Left side plate of a thermal printer's mechanism; its inner face lies 57 mm from the paper's middle. Places are (back from the front, up from the underside), in mm.

- Platen bush, 10 mm, seat 8 long: (28, 77). Head shaft, 8 mm: (72, 98.6).
- On a line falling 30° rearwards from the platen: idler screw M5 at 46.8; motor at 79.2, pilot 22, four M3 on a 26 square along the line, threads 4 deep. Gears have module 0.8, with 0.16 play a mesh.
- M3 through: (28, 114.1), (38, 114.1), (12, 63.5), (7, 73.5), (15, 73.5). Chute, screws 2.9 × 13, 8 deep: (35.5, 65), (46, 80.5).
- Floor at 1.5: M3 at 35 and 125 back. Door pin M3: (7, 7). Magnet, 4 × 2 mm: front edge, 62 up, its face meeting the door at 1.5 back.
- Tear blade: seat rising 20° from (−0.5, 85.5), M3 at 9.5.

Springs press with 22 N. Sixty a year.

The gear centres rule this part. An error of 0.1 mm in a centre distance takes 2 × 0.1 × tan 20° = 0.07 mm of the 0.16 mm play. So it is milled from 6061 plate, with the seats of platen, idler and motor in one set-up. The lesser holes follow in a jig.

It is 8 mm thick, which gives the bush its full seat and leaves 2.5 mm of metal on each side of the M3 threads in the edges. The motor's screws sit in counterbores 1.5 deep: M3 × 10 then passes 6.5 mm of plate and enters the motor by 3.5, short of its 4 mm threads. For the chute, counterbores 3 deep leave 5 mm under the head, so a 13 mm screw bites 8.

The outline runs from 2 to 140 mm back and up to 124 mm, round all the holes. Its upper front corner is cut away to a 20° slope, on which the blade lies.

The model, in OpenSCAD:

```openscad
// Gear cheek.

$fn = 96;
eps = 0.01;

SIDES = [-1, 1];
CLEARANCE = 3.4;  // M3 and tapping screws
SCREW_D = 3;
PITCH = 0.5;
SKIN = 1.5;  // sheet of floor and door
DOOR_PIVOT = [7, 7];
DOOR_PIN_D = 3;
PAPER_T = 0.1;
PAPER_Z = 85;
CHEEK_T = 8;
CHEEK_FRONT = 2;
CHEEK_BACK = 140;
CHEEK_TOP = 124;
CHEEK_R = 6;
STEP_R = 5.5;
BLADE_EDGE = [-0.5, PAPER_Z + 0.5];
BLADE_SLOPE = 20;
CHEEK_STEP_Y = 17.5;
CHEEK_SCREWS = [35, 125];
CHEEK_SCREW_LONG = 8;
MAGNET_T = 2;
MAGNET_SEAT = 4.1;
MAGNET_Z = 62;
PLATEN_D = 16;
PLATEN_Y = 28;
PLATEN_Z = PAPER_Z - PLATEN_D / 2;
MODULE = 0.8;
PINION = 18;
IDLER = 63;
WHEEL = 54;
GEAR_SLOPE = 30;
IDLER_OFF = MODULE * (WHEEL + IDLER) / 2;
MOTOR_OFF = MODULE * (WHEEL + 2 * IDLER + PINION) / 2;

// A place on the line of gear centres, as [y, z].
function on_train(off) =
    [PLATEN_Y + off * cos(GEAR_SLOPE), PLATEN_Z - off * sin(GEAR_SLOPE)];

IDLER_THREAD = 5;
BUSH_D = 10;
MOTOR_HOLES = 26;
MOTOR_SEAT = 22.1;  // bore for its pilot
MOTOR_SINK_D = 6.5;  // counterbores of its screws
MOTOR_SINK = 1.5;
MOTOR_SCREWS = [
    for (i = SIDES, j = SIDES)
        on_train(MOTOR_OFF) + MOTOR_HOLES / 2 * [
            i * cos(GEAR_SLOPE) + j * sin(GEAR_SLOPE),
            -i * sin(GEAR_SLOPE) + j * cos(GEAR_SLOPE)
        ]
];
HEAD_HIGH = 6;
CARRIER_T = 3;
CARRIER_Z = PAPER_Z + PAPER_T + HEAD_HIGH;
ROCKER_END = 8;
ROCKER_Y = 72;
ROCKER_Z = CARRIER_Z + CARRIER_T + 4.5;
SPRING_FITTED = 18;
SPRING_POCKET = 3;
SPRING_BAR_AT = [PLATEN_Y + 5, CARRIER_Z + CARRIER_T + SPRING_FITTED - SPRING_POCKET];
GUIDE_Y = 12;
GUIDE_Z = 63.5;
TIE_SCREWS = [SPRING_BAR_AT + [-5, 5], SPRING_BAR_AT + [5, 5], [GUIDE_Y, GUIDE_Z]];
BLADE_T = 1;
BLADE_SCREW_Y = 9.5;
BLADE_SCREW_LONG = 6;
BED_SCREWS = [for (y = [7, 15]) [y, PAPER_Z - 2 - 9.5]];
CHUTE_SINK_D = 6.5;  // counterbores of the chute's screws
CHUTE_SINK = 3;
CHUTE_SCREWS = [[35.5, 65], [46, 80.5]];

function slope_z(y) = BLADE_EDGE[1] + (y - BLADE_EDGE[0]) * tan(BLADE_SLOPE);

function arc(centre, r, from, to, n = 24) = [
    for (i = [0 : n])
        let (a = from + (to - from) * i / n)
        centre + r * [cos(a), sin(a)]
];

// Side view: y to the right, z up.
module outline() {
    low = SKIN + CHEEK_R;
    high = CHEEK_TOP - CHEEK_R;
    back = CHEEK_BACK - CHEEK_R;
    step_y = CHEEK_STEP_Y - STEP_R;
    polygon(concat(
        arc([CHEEK_FRONT + CHEEK_R, low], CHEEK_R, 180, 270),
        arc([back, low], CHEEK_R, 270, 360),
        arc([back, high], CHEEK_R, 0, 90),
        arc([CHEEK_STEP_Y + CHEEK_R, high], CHEEK_R, 90, 180),
        arc([step_y, slope_z(step_y) + STEP_R / cos(BLADE_SLOPE)],
            STEP_R, 0, BLADE_SLOPE - 90),
        [[CHEEK_FRONT, slope_z(CHEEK_FRONT)]]
    ));
}

// A hole from the outer face at [y, z]; right through unless given a depth.
module drill(place, d, depth = CHEEK_T + eps) {
    translate([-CHEEK_T / 2 - eps, place[0], place[1]])
        rotate([0, 90, 0])
            cylinder(d = d, h = depth + eps);
}

// The thread goes two pitches past the screw, the core hole five.
module tap_blind(length) {
    rotate([180, 0, 0]) {
        cylinder(d = SCREW_D, h = length + 2 * PITCH);
        cylinder(d = SCREW_D - PITCH, h = length + 5 * PITCH);
    }
}

module magnet_seat() {
    r = MAGNET_SEAT / 2;
    translate([0, SKIN, MAGNET_Z])
        rotate([-90, 0, 0])
            rotate_extrude()
                polygon([
                    [0, 0], [r, 0], [r, MAGNET_T],
                    [0, MAGNET_T + 0.3 * MAGNET_SEAT]
                ]);
}

module cheek() {
    difference() {
        rotate([90, 0, 90])
            linear_extrude(height = CHEEK_T, center = true)
                outline();

        drill([PLATEN_Y, PLATEN_Z], BUSH_D);
        drill([ROCKER_Y, ROCKER_Z], ROCKER_END);
        drill(DOOR_PIVOT, DOOR_PIN_D);
        magnet_seat();

        for (place = CHUTE_SCREWS)
            drill(place, CHUTE_SINK_D, CHUTE_SINK);
        for (place = concat(TIE_SCREWS, BED_SCREWS, CHUTE_SCREWS))
            drill(place, CLEARANCE);

        for (y = CHEEK_SCREWS)
            translate([0, y, 0])
                rotate([180, 0, 0])
                    tap_blind(CHEEK_SCREW_LONG);
        translate([0, BLADE_EDGE[0], BLADE_EDGE[1]])
            rotate([BLADE_SLOPE, 0, 0])
                translate([0, BLADE_SCREW_Y, BLADE_T])
                    tap_blind(BLADE_SCREW_LONG);

        drill(on_train(IDLER_OFF), IDLER_THREAD);
        drill(on_train(MOTOR_OFF), MOTOR_SEAT);
        for (place = MOTOR_SCREWS) {
            drill(place, MOTOR_SINK_D, MOTOR_SINK);
            drill(place, CLEARANCE);
        }
    }
}

cheek();
```
